A spring-loaded lever in a transfer switch follows a cam through a roller. This pin carries the roller and joins the lever's two plates.

- Roller: 10 mm outside, 6 mm bore, 9.6 mm wide. It turns on the pin.
- Lever plates: steel, 2.5 mm thick, inner faces 10 mm apart. Their eyes are 10 mm across and can be pierced to suit. The pin must hold them at that distance for good.
- Load: two springs of up to 365 N act on a 40.5 mm arm, and the roller on a 32 mm arm: 2 x 365 x 40.5 / 32 = 924 N across the pin.
- Outside the plates, a 20.5 mm sleeve turns about an axis 15.8 mm from the pin's.
- Life is 6,000 switch cycles with four cam crests in each, greased.
- Yearly need: 12,000.

The pin has two jobs that want different steel: a hard journal for the roller, and soft ends that can be riveted. Case-hardening steel 16MnCr5 gives both, because only the middle is hardened. The blank is cold-headed, which suits 12,000 a year, and the journal is then ground.

The journal is 5.94 mm, 0.06 under the roller's bore, and sees 924 / (5.94 x 9.6) = 16 MPa. Its shoulders are 10 mm apart and set the distance between the plates, which leaves the roller 0.4 mm of end play.

A 4 mm tenon passes through each plate and is spun into a 5.6 mm head, 0.9 mm high, which stays clear of the turning sleeve. Each tenon takes half the load. In bending that is 462 N x 1.25 mm / 6.28 mm³ = 92 MPa.

CAD program (build123d, mm):

```python
"""Roller pin."""

from build123d import *

SIDES = (1, -1)
FIT = 0.06  # in machined and sized bearings
LEVER_T = 2.5
LEVER_GAP = 10
LEVER_PIN = 6
PIN_TENON = 4


def outline(z, corners, r=0, plane=Plane.XY):
    with BuildSketch(plane.offset(z), mode=Mode.PRIVATE) as sketch:
        Polygon(*corners, align=None)
        if r:
            fillet(sketch.vertices(), r)
    return sketch.sketch


def half_section(corners):
    """The (radius, height) outline of a round piece, to revolve about z."""
    return outline(0, corners, plane=Plane.XZ)


def riveted_end(shoulder, way, diameter, tenon, grip):
    """Half section of a shoulder, a tenon through a plate, and the head that is spun over it."""
    face = shoulder + way * grip
    return [(diameter / 2, shoulder), (tenon / 2, shoulder), (tenon / 2, face), (tenon / 2 + 0.8, face),
            (tenon / 2 + 0.4, face + way * 0.9), (0, face + way * 0.9)]


ends = [riveted_end(s * LEVER_GAP / 2, s, LEVER_PIN - FIT, PIN_TENON, LEVER_T) for s in SIDES]
with BuildPart() as pin:
    revolve(half_section(ends[1][::-1] + ends[0]), Axis.Z)

result = pin.part
```
